Design the resistance of one flat element: 8 Ω within 10% between its terminals, carrying 6.8 A without time limit.

- Datum: the centre of a steel plate that stands upright.
- Former: ceramic saddles on the top and bottom edges, with half-round noses centred 48 mm above and below the datum. Groove floors lie 8.3 mm from the plate's mid-plane. The grooves are 1.2 mm deep, 1.2 mm wide at the floor and 2.4 mm at the top.
- Each edge has four saddles, 54 mm apart, with 15 grooves each at 3.2 mm pitch.
- Terminals: M5 screws parallel to the plate's length, 65 mm below the datum and 8 mm to one side, at 93.8 mm left and 90.6 mm right.
- The next element is 40 mm away; air must pass between.
- Limit: 350 °C in 40 °C air.
- 6,000 a year.

One turn round the saddles is 249 mm, and there are 52 turns between the terminals: 13 m. Iron-chromium-aluminium wire of 1.6 mm, at 1.25 Ω mm²/m, gives 1.25 × 13/2.01 = 8.1 Ω. It fits the grooves and stands the heat. At 6.8 A it sheds 375 W from 0.065 m² of surface; its temperature is to be tested.

Annealed wire is laid turn by turn in a single layer. Each turn runs straight along one face and crosses to the next groove on the other.

At each terminal a turn is drawn out through a narrow neck into a 5.3 mm eye, so no joint is needed between wire and terminal. The legs of the neck lie 0.1 mm apart, ready to be tied. The tightest bends have an inside radius of 1.6 mm, one wire diameter. Two turns run on past each terminal, and the wire's ends are turned up to give a tie something to hold.

The model, in build123d:

```python
"""Winding, drawn with the plate lying flat. The origin is the plate's centre and x runs along its length;
+y is upward in service, so the front saddles are the lower ones."""

from math import atan2, cos, degrees, hypot, radians, sin, tan
from build123d import *

ELEMENTS = 10
SADDLES = 4
SADDLE_PITCH = 54
NOSE_Y = 48
GROOVES = 15
GROOVE_PITCH = 3.2
GROOVE_R = 8.3
THICK_D, MEDIUM_D, THIN_D = 1.6, 1.3, 1.1
WIRE_D = dict(enumerate([THICK_D] * 4 + [THIN_D] * 2 + [MEDIUM_D] * 3 + [THICK_D], 1))
FIRST_GROOVE, LEFT_GROOVE, RIGHT_GROOVE, LAST_GROOVE = 1, 3, 55, 57
TAPS = {3: 39, 8: 28}                                     # element: groove
SPAN_Y, SPAN_R = 38, 20                                   # where a turn leaves its groove for the next
SCREW_Y, SCREW_Z = -65, -8                                # at each terminal a turn is drawn out into an eye
NECK_GAP, ROOT_A, FLARE_A, TIGHT_R = 0.1, 20, 45, 2.4     # the eye's neck is bound, and the binding takes the winding's pull
BINDING_PITCH = 0.7
BINDING_TURNS = 3
BINDING_Y = 38.5
TIP_H = 4                                                 # the wire's ends are turned up tight behind their bindings
TIP_Y = BINDING_Y - BINDING_TURNS * BINDING_PITCH / 2 - TIGHT_R
NECK_L, NECK_A = hypot(SCREW_Y + NOSE_Y, SCREW_Z), degrees(atan2(-SCREW_Z, -SCREW_Y - NOSE_Y))
EYE_BORE = 5.3
EYE_PLAY = 0.7
SADDLE_X = [(i - (SADDLES - 1) / 2) * SADDLE_PITCH for i in range(SADDLES)]
GROOVE_X = [x + (i - (GROOVES - 1) / 2) * GROOVE_PITCH for x in SADDLE_X for i in range(GROOVES)]


def wire_path(corners):
    """The centre line of a formed wire, from its corners (x, y, z, bend radius)."""
    points = [Vector(corner[:3]) for corner in corners]
    at, edges = points[0], []
    for before, here, after, corner in zip(points, points[1:], points[2:], corners[1:]):
        way_in, way_out = (here - before).normalized(), (after - here).normalized()
        setback = corner[3] * tan(radians(way_in.get_angle(way_out)) / 2)
        start, end = here - way_in * setback, here + way_out * setback
        if (start - at).length > 0.001:
            edges += [Edge.make_line(at, start), Edge.make_tangent_arc(start, way_in, end)]
        else:                                             # the last bend goes on
            edges[-1] = Edge.make_three_point_arc(edges[-1] @ 0, start, end)
        at = end
    return edges + [Edge.make_line(at, points[-1])]


def gauge(element):
    """Wire diameter, and grooves from turn to turn: the lowest element is wound coarser."""
    return WIRE_D[element], 2 if element == ELEMENTS else 1


def turn_x(element, groove):
    """Thinner wire lies toward its groove's right flank, so that the links between elements are flat."""
    return GROOVE_X[groove] + (THICK_D - WIRE_D[element]) / 2


def on_neck(out, across=0):
    """The place (y, z) that lies so far out from the front saddle's centre toward the terminal screws, and so far across."""
    a = radians(NECK_A)
    return -NOSE_Y - out * cos(a) - across * sin(a), across * cos(a) - out * sin(a)


def neck_corners(d):
    """Corners (y, z, radius) of a turn that leaves the front saddle, runs through a narrow neck, round a screw and back."""
    r, eye_r, leg = GROOVE_R + d / 2, (EYE_BORE + d) / 2, (d + NECK_GAP) / 2
    root, flare = radians(ROOT_A), radians(FLARE_A)
    half = [((r - leg * sin(root)) / cos(root), leg, TIGHT_R),
            (NECK_L - (eye_r - (leg - EYE_PLAY / 2) * cos(flare)) / sin(flare), leg, TIGHT_R),
            (NECK_L + eye_r, EYE_PLAY / 2 + eye_r * tan(radians(90 + FLARE_A) / 2), eye_r)]
    under, over = ([(-NOSE_Y - r * tan(radians(90 - ROOT_A + side * NECK_A) / 2), side * r, r),
                    *[(*on_neck(out, side * across), bend) for out, across, bend in half]] for side in (-1, 1))
    return under + over[::-1]


def winding_corners(element):
    """From left to right: each turn runs straight over the top, and on to the next groove underneath."""
    d, step = gauge(element)
    r = GROOVE_R + d / 2
    nose, x = NOSE_Y + r, turn_x(element, FIRST_GROOVE)
    corners = [(x, TIP_Y, r + TIP_H), (x, TIP_Y, r, TIGHT_R)]
    for groove in range(FIRST_GROOVE + step, LAST_GROOVE + 1, step):
        corners += [(x, nose, r, r), (x, nose, -r, r), (x, SPAN_Y, -r, SPAN_R)]
        x = turn_x(element, groove)
        front = neck_corners(d) if groove in (LEFT_GROOVE, RIGHT_GROOVE, TAPS.get(element)) else [(-nose, -r, r), (-nose, r, r)]
        corners += [(x, -SPAN_Y, -r, SPAN_R), *[(x, *corner) for corner in front]]
    return corners + [(x, -TIP_Y, r, TIGHT_R), (x, -TIP_Y, r + TIP_H)]


element = 1
corners = winding_corners(element)
d = gauge(element)[0]

path = wire_path(corners)
with BuildPart() as wire:
    with BuildSketch(Plane(path[0] @ 0, z_dir=path[0] % 0)):
        Circle(d / 2)
    sweep(path=Wire(path))

result = wire.part
```
